At the end of its travel on a roller lane, a 410 kg locker module must run against a fixed stop. This bracket carries the stop's rubber pad. The datum is the deck surface at the centre of the fixing pattern.
- Fixing: four M8 threads, 50 mm apart across the lane and 64 mm along it.
- The module's stop bar is 160 mm wide and passes 63 to 78 mm above the deck. The module's underside is at 78 mm.
- The pad is 80 x 11 mm and 10 mm thick. Its front face must be 72 mm from the datum.
- A roller, with its top 58 mm above the deck, starts 70 mm from the datum on the same side.
- Peak push: 1.9 kN on the pad.
- A 4.76 mm rib will be welded into the corner, in the middle plane.
- Outdoors, wet; 120 a year.

The pad has to meet the bar above the roller while the bracket stands in front of that roller. An angle does this: a foot on the deck and an upright whose outer face is 62 mm from the datum. That leaves 8 mm to the roller and exactly the pad's 10 mm to the stop face.

The upright ends 74.1 mm above the deck, 4 mm under the module, and is 80 mm wide like the pad. It is laser cut from 4.76 mm S235 and bent once, with a 5 mm inside radius.

Alone, the upright would see 1,900 N x 68.6 mm = 130 N m at its foot, over 400 MPa, so it relies on the rib. The four 9 mm holes leave the middle free for that rib, and the screw heads stay clear of the bend. The bracket is powder coated after the rib is welded in.

The part in CadQuery (millimetres):

```python
"""Stop bracket."""

import cadquery as cq

SHEET = 1.9
PLATE = 4.76
FRAME_TOP = 350  # top of the frame under the deck sheet, above the ground
DECK_TOP = FRAME_TOP + SHEET
ROLLER_D = 40
ROLLER_Z = 390
ROLLER_TOP = ROLLER_Z + ROLLER_D / 2
BED_HOLES = (50, 64)
FOOT_L = 90
STOP_W = 80
STOP_PAD = 10
STOP_REACH = 72
RUNNER_H = 20

STOP_TOP = ROLLER_TOP + RUNNER_H - 4 - DECK_TOP

face = STOP_REACH - STOP_PAD
bend = 5 + PLATE  # outside radius of the bend

bracket = (
    cq.Workplane("YZ")
    .moveTo(-FOOT_L / 2, 0)
    .lineTo(face - bend, 0)
    .tangentArcPoint((face, bend), relative=False)
    .lineTo(face, STOP_TOP)
    .lineTo(face - PLATE, STOP_TOP)
    .lineTo(face - PLATE, bend)
    .tangentArcPoint((face - bend, PLATE), relative=False)
    .lineTo(-FOOT_L / 2, PLATE)
    .close()
    .extrude(STOP_W / 2, both=True)
    .faces("<Z")
    .workplane(origin=(0, 0, 0))
    .rarray(*BED_HOLES, 2, 2)
    .hole(9)
)

result = bracket
```
